Each pole of the breaker is driven by a steel spring cup that slides up and down through the deck. Please design the guide that keeps it upright.

The deck is 4 mm coated steel with a 70 mm hole. The cup is 57.8 mm in diameter. Measured from the deck's top face, it reaches from 138 mm below to 12 mm above when down, and it rises 25.3 mm. It moves at up to 1.7 m/s, for 10,000 operations, with no relubrication and some condensation. Above the deck, the pole's foot leaves a round room 142 mm wide.

A crank pin slips sideways in its slot about 200 mm below the deck, and the rod's next support is 480 mm above. With an estimated jerk of 27 kN and friction of 0.15, allow 27,000 x 0.15 x 680 / 480 = 5,700 N sideways for an instant. We build 600 breakers a year with three guides each.

The guide has to run dry against steel and stand damp, so it is turned from acetal tube. At 1,800 a year a lathe makes it without a mould.

The bore is 58 mm, which leaves the cup 0.2 mm of play. It is 30 mm long, and the cup fills all of it at both ends of the stroke. The sideways jerk then presses with 5,700 / (58 x 30) = 3.3 MPa on average.

The body is 69.8 mm across and drops into the deck's hole from above. An 80 mm flange, 4 mm thick, rests on the deck and takes the drag of the falling cup. For the upward drag a groove of 67 mm diameter starts level with the deck's underside and takes a standard 2.5 mm circlip. The guide therefore needs no screws, and no more holes in the deck. Under the groove 4.5 mm of wall remains.

The groove is 3.2 mm wide, to suit a thick deck: 4 mm sheet that is 0.2 mm over size, with some 0.15 mm of coating on its two faces, measures 4.35 mm. A groove of 2.7 mm would leave only 4.2 mm for it and keep the circlip out. This one ends 7.2 mm below the flange, which leaves 7.2 - 2.5 = 4.7 mm. In a coated deck of true size, 4.15 mm, the guide can therefore rise 0.55 mm, and the cup still fills its bore.

The part in FreeCAD (millimetres):

```python
"""Cup guide."""

import FreeCAD as App
import Part
from FreeCAD import Vector

SHEET = 4
CUP_D = 58
GUIDE_D = 70
CIRCLIP_GROOVE = 67
CIRCLIP = 2.5

seat = GUIDE_D - 0.2
start, top = -26, 4
flange = GUIDE_D + 10
edge = 1
groove = -SHEET - CIRCLIP - 0.7  # room for a deck that is over size and coated

# Half section of a turned piece: (radius, z)
points = [
    (CUP_D / 2, start),
    (seat / 2 - edge, start),
    (seat / 2, start + edge),
    (seat / 2, groove),
    (CIRCLIP_GROOVE / 2, groove),
    (CIRCLIP_GROOVE / 2, -SHEET),
    (seat / 2, -SHEET),
    (seat / 2, 0),
    (flange / 2, 0),
    (flange / 2, top - edge),
    (flange / 2 - edge, top),
    (CUP_D / 2, top),
]
profile = Part.makePolygon([Vector(r, 0, z) for r, z in [*points, points[0]]])
part = Part.Face(profile).revolve(Vector(0, 0, 0), Vector(0, 0, 1), 360)

result = part
Part.show(result)
```
